Under a robot's elbow one bracket must hold the cable harness and offer the user's tool connections. It mounts on a vertical wall that is flat only from 0 to 50 mm sideways of the datum point and from 18 to 110 mm above it; higher up it swells outward. All places are given from that point. A harness clamp, 90 x 30 mm with M6 screws 74 mm apart one above the other, is centred 150 mm sideways and 4 mm up. A conduit clamp with M6 screws 42 mm apart, turned by 45° so that its outer screw is the higher, is centred 112 mm sideways and 76 mm down. Sixteen mm sideways stand an M16 x 1.5 panel socket, 90 mm down, and a G1/4 bulkhead union, 62 mm down. Beyond its clamp the harness turns back behind the bracket. Take 100 N of pull at each clamp. 400 a year.

All four fittings face the same way, so one flat plate can carry them. I laser-cut it from 4 mm S235, 210 mm high, so that it reaches past both the wall screws and the socket.

Four M6 screws hold it within the small flat field, in a pattern of 28 x 45 mm. The plate then stands out sideways. Both clamps lie lower than the screws, so their pulls bend it on a slant past the lower outer screw. The middle between the clamps is 91 mm sideways of that screw and 76 mm below it, which is 119 mm away, so 100 N at each gives 23.7 N m. Of the plate I count only the 52 mm that the screws span across that slant; on 52 x 4² / 6 = 139 mm³ that is 171 MPa, still under the 235 MPa at which S235 yields.

The far edge is folded back by a 30 mm lip. It stiffens the long free edge, and the harness turns back round a bend instead of a cut edge.

Both clamps screw into M6 clinch nuts, since the back is hard to reach once the bracket is up. Socket and union have plain holes of 16.4 and 13.5 mm and are held by their own nuts.

The model, in FreeCAD:

```python
"""Lower cable bracket. The origin is the datum point on the wall; x runs sideways, to the left as one faces the wall, y runs down, and z away from the wall."""

import math
import FreeCAD as App
import Part
from FreeCAD import Vector


def polar(r, angle):
    return r * math.cos(math.radians(angle)), r * math.sin(math.radians(angle))


CLEAR = {6: 6.6}
CLINCH = {6: (8.7, 11, 4)}  # clinch nuts: hole, body, height

# Block clamps of two like halves on two M6 screws
CONDUIT_CLAMP_PITCH = 42
SLEEVE_CLAMP_PITCH = 74
LOWER_CLAMP_AT = (150, -4)
TOOL_CLAMP_AT = (112, 76)
TOOL_CLAMP_TURN = 135
TOOL_SOCKET_AT, TOOL_AIR_AT, TOOL_SOCKET = (16, 90), (16, 62), (16, 1.5, 14)  # the arm's own lines end here; thread, pitch and height of the socket

# Bent sheet, inner radius one thickness: legs are flat lengths, holes (along, across, d)
t = 4
width = 210
legs = (170, 30)
holes = []
for (s, y), pitch, turn in ((LOWER_CLAMP_AT, SLEEVE_CLAMP_PITCH, 90),
                            (TOOL_CLAMP_AT, CONDUIT_CLAMP_PITCH, TOOL_CLAMP_TURN)):
    for x in (-pitch / 2, pitch / 2):
        u, v = polar(x, turn)
        holes.append((s + u, y + v, CLINCH[6][0]))
holes.append((*TOOL_SOCKET_AT, TOOL_SOCKET[0] + 0.4))
holes.append((*TOOL_AIR_AT, 13.5))
holes += [(s, y, CLEAR[6]) for s in (12, 40) for y in (-85, -40)]


def point(x, z):
    return Vector(x, -width / 2, z)


def bend(r, angle):
    """A point of the fold, at radius r about its axis."""
    x, z = polar(r, angle)
    return point(legs[0] + x, -t + z)


end = -t - legs[1]
profile = Part.Wire([
    Part.LineSegment(point(0, 0), point(0, t)).toShape(),
    Part.LineSegment(point(0, t), bend(2 * t, 90)).toShape(),
    Part.Arc(bend(2 * t, 90), bend(2 * t, 45), bend(2 * t, 0)).toShape(),
    Part.LineSegment(bend(2 * t, 0), point(legs[0] + 2 * t, end)).toShape(),
    Part.LineSegment(point(legs[0] + 2 * t, end), point(legs[0] + t, end)).toShape(),
    Part.LineSegment(point(legs[0] + t, end), bend(t, 0)).toShape(),
    Part.Arc(bend(t, 0), bend(t, 45), bend(t, 90)).toShape(),
    Part.LineSegment(bend(t, 90), point(0, 0)).toShape(),
])
bracket = Part.Face(profile).extrude(Vector(0, width, 0))

for along, across, d in holes:
    bracket = bracket.cut(Part.makeCylinder(d / 2, t + 2, Vector(along, across, -1)))

result = bracket
Part.show(result)
```
